In a three-jaw power chuck, this part turns a 39 kN rearward pull into grip by drawing three jaw hooks inward. Depths are from its front face, in its forward position.
- Body: bore 130. Six M12 bolts run through on a 133.4 circle, 15° either side of the mid-jaw lines.
- Hooks at 120°: head 35 wide, 10.96 thick at its tip and slightly less in front, web 18 with R3 roots. The inner face is at radius 33 in front and slopes 13° outward to the rear. Hooks reach 41 deep; the jaws leave room out to radius 61.5.
- Centre: a fixed sleeve, 55.7 outside.
- Behind: a ring, 113.96 outside, held by six M8 on 96 at the bolts' angles, and a nut nose 66 across, 6 long.

It travels 16 back, greased, for a million strokes, and pushes the hooks outward at half force. It must find the hooks blind at assembly. 3,000 a year.

Each hook takes 13 kN of pull and answers with 13 / tan 18.7° = 38 kN across the wedge at friction 0.1. Sliding faces under that load need a hard skin, so this is a 20MnCr5 forged ring, turned, milled, case-hardened and ground.

The three T-grooves run right through, so a cutter on a tilted indexer can pass. Their ends are round, 11.2 across, because the lips crack from there first. The lips are 13.5 thick in front, and trimmed flat 61 from the axis to clear the jaws. Under the groove floors, 5 of wall remains at the front.

At 129.94, the plunger has 0.06 of play. It runs on three lands, each between the two bolts of a pair; elsewhere it stays 0.3 clear of the bore, so the lips can spring without touching the bore. Flutes of 14 clear the bolts.

The main part is 28 long. A 10 skirt behind it lengthens the guide and centres the ring. Mouths with 1.5 lead-ins pick up the hooks.

The part in CadQuery (millimetres):

```python
"""Plunger."""

from math import cos, radians, sin, tan
import cadquery as cq

EDGE = 0.5
CHAMFER = 1
PITCH = {5: 0.8, 6: 1, 8: 1.25, 10: 1.5, 12: 1.75, 60: 2}
JAW_ANGLES = (0, 120, 240)
BETWEEN_JAWS = [a + 60 for a in JAW_ANGLES]
PAIRS = [a + side for a in BETWEEN_JAWS for side in (-15, 15)]
MOUNT_CIRCLE = 133.4
BORE_D = 130
RIB_W = 56
SLOPE = 13
WEDGE_X = 33  # groove floor at the plunger's front
HEAD_T, HEAD_W, WEB_W = 11, 35, 18  # nominal head and web of the hook; its play is ground off the head
GROOVE_W, THROAT_W = HEAD_W + 0.5, WEB_W + 1  # between the centres of its round ends, and between its lips
GROOVE_END_D = 11.2
THROAT_BEVEL = 2.5
LIP_T, LIP_X, LIP_RELIEF = 13.5, 61, 0.3  # the lips spring under load, and stand clear of the bore
LEAD_IN = 1.5  # on the hooks' tips and the lips' mouths
RATIO = tan(radians(SLOPE))
MOUTH_X = WEDGE_X + HEAD_T / cos(radians(SLOPE)) + LEAD_IN * RATIO  # where a lip begins to bear
SLEEVE_BORE = 56
PLUNGER_D, PLUNGER_L = BORE_D - 0.06, 28  # its lands stay free at full pull
POCKET_D, POCKET_L, POCKET_R = 67, 6.5, 0.8
SKIRT_BORE, SKIRT_L = 114, 10  # lengthens the guide and centres the ring
BOLT_FLUTE_D = 14  # room for the mounting bolts
RING_CIRCLE = 96
RING_M = 8
RING_TAP = 16


def on_circle(d, angles):
    return [(d / 2 * cos(radians(a)), d / 2 * sin(radians(a))) for a in angles]


def wedge_plane(z):
    """Across the sloping groove of a plunger whose front is at z: x rises from the groove's floor."""
    s, c = sin(radians(SLOPE)), cos(radians(SLOPE))
    return cq.Plane(origin=(WEDGE_X, 0, z), xDir=(c, 0, s), normal=(-s, 0, c))


def tap_drill(m):
    """Diameter of the core hole under a thread."""
    return round(m - PITCH[m], 1)


length = PLUNGER_L + SKIRT_L
pocket_z = -PLUNGER_L + POCKET_L
plunger = (
    cq.Workplane("XZ")
    .moveTo(SLEEVE_BORE / 2, -EDGE)
    .lineTo(SLEEVE_BORE / 2 + EDGE, 0)
    .lineTo(PLUNGER_D / 2 - CHAMFER, 0)
    .lineTo(PLUNGER_D / 2, -CHAMFER)
    .lineTo(PLUNGER_D / 2, -length + CHAMFER)
    .lineTo(PLUNGER_D / 2 - CHAMFER, -length)
    .lineTo(SKIRT_BORE / 2 + EDGE, -length)
    .lineTo(SKIRT_BORE / 2, -length + EDGE)
    .lineTo(SKIRT_BORE / 2, -PLUNGER_L - POCKET_R)
    .tangentArcPoint((-POCKET_R, POCKET_R))
    .lineTo(POCKET_D / 2 + EDGE, -PLUNGER_L)
    .lineTo(POCKET_D / 2, -PLUNGER_L + EDGE)
    .lineTo(POCKET_D / 2, pocket_z - POCKET_R)
    .tangentArcPoint((-POCKET_R, POCKET_R))
    .lineTo(SLEEVE_BORE / 2, pocket_z)
    .close()
    .revolve(360, (0, 0, 0), (0, 1, 0))
)

ring_seat = cq.Plane(origin=(0, 0, -PLUNGER_L), xDir=(1, 0, 0), normal=(0, 0, -1))
plunger = (
    plunger.copyWorkplane(cq.Workplane(ring_seat))
    .pushPoints(on_circle(RING_CIRCLE, PAIRS))
    .cskHole(RING_M, RING_M + 2 * EDGE, 90, depth=RING_TAP)
    .pushPoints(on_circle(RING_CIRCLE, PAIRS))
    .hole(tap_drill(RING_M))
)

# It runs on three lands, each between a pair of mounting bolts, and is relieved over the lips
relief = (
    cq.Workplane("XY")
    .polyline([(0, 0), *on_circle(2 * BORE_D, (-PAIRS[0], PAIRS[0]))])
    .close()
    .extrude(-length)
    .cut(cq.Workplane("XY").circle(BORE_D / 2 - LIP_RELIEF).extrude(-length))
)
lip_flat = cq.Workplane("XY").box(HEAD_T, RIB_W, length, centered=(False, True, False)).translate((LIP_X, 0, -length))
flutes = cq.Workplane("XY").pushPoints(on_circle(MOUNT_CIRCLE, PAIRS)).circle(BOLT_FLUTE_D / 2).extrude(-length)
plunger = plunger.cut(flutes)

# Three sloping T-grooves with round ends
groove_profile = (
    cq.Sketch()
    .push([(HEAD_T / 2, 0)])
    .rect(HEAD_T, GROOVE_W)
    .reset()
    .push([(LIP_X / 2, 0)])
    .rect(LIP_X, THROAT_W)
    .reset()
    .push([(HEAD_T / 2, GROOVE_W / 2), (HEAD_T / 2, -GROOVE_W / 2)])
    .circle(GROOVE_END_D / 2)
    .reset()
    .polygon(  # clears the web's fillets
        [
            (HEAD_T, -THROAT_W / 2 - THROAT_BEVEL),
            (HEAD_T + THROAT_BEVEL, -THROAT_W / 2),
            (HEAD_T + THROAT_BEVEL, THROAT_W / 2),
            (HEAD_T, THROAT_W / 2 + THROAT_BEVEL),
            (HEAD_T, -THROAT_W / 2 - THROAT_BEVEL),
        ]
    )
    .push([(HEAD_T + LIP_T + LIP_T / 2, 0)])
    .rect(LIP_T, LIP_X)
    .reset()
    .clean()
)
groove = cq.Workplane(wedge_plane(0)).placeSketch(groove_profile).extrude(2 * PLUNGER_L, both=True)

# lead-ins
mouth = (
    cq.Workplane("XZ")
    .center(MOUTH_X - LEAD_IN, 0)
    .polygon(4, 4 * LEAD_IN)
    .extrude(GROOVE_W / 2, both=True)
)
cone = cq.Solid.makeCone(0, 2 * LEAD_IN, 2 * LEAD_IN, pnt=cq.Vector(0, 0, -2 * LEAD_IN))
mouth_ends = [cq.Workplane(obj=cone.translate(cq.Vector(MOUTH_X - LEAD_IN, y, 0))) for y in (-GROOVE_W / 2, GROOVE_W / 2)]

for tool in (relief, lip_flat, groove, mouth, *mouth_ends):
    for a in JAW_ANGLES:
        plunger = plunger.cut(tool.rotate((0, 0, 0), (0, 0, 1), a))

result = plunger
```
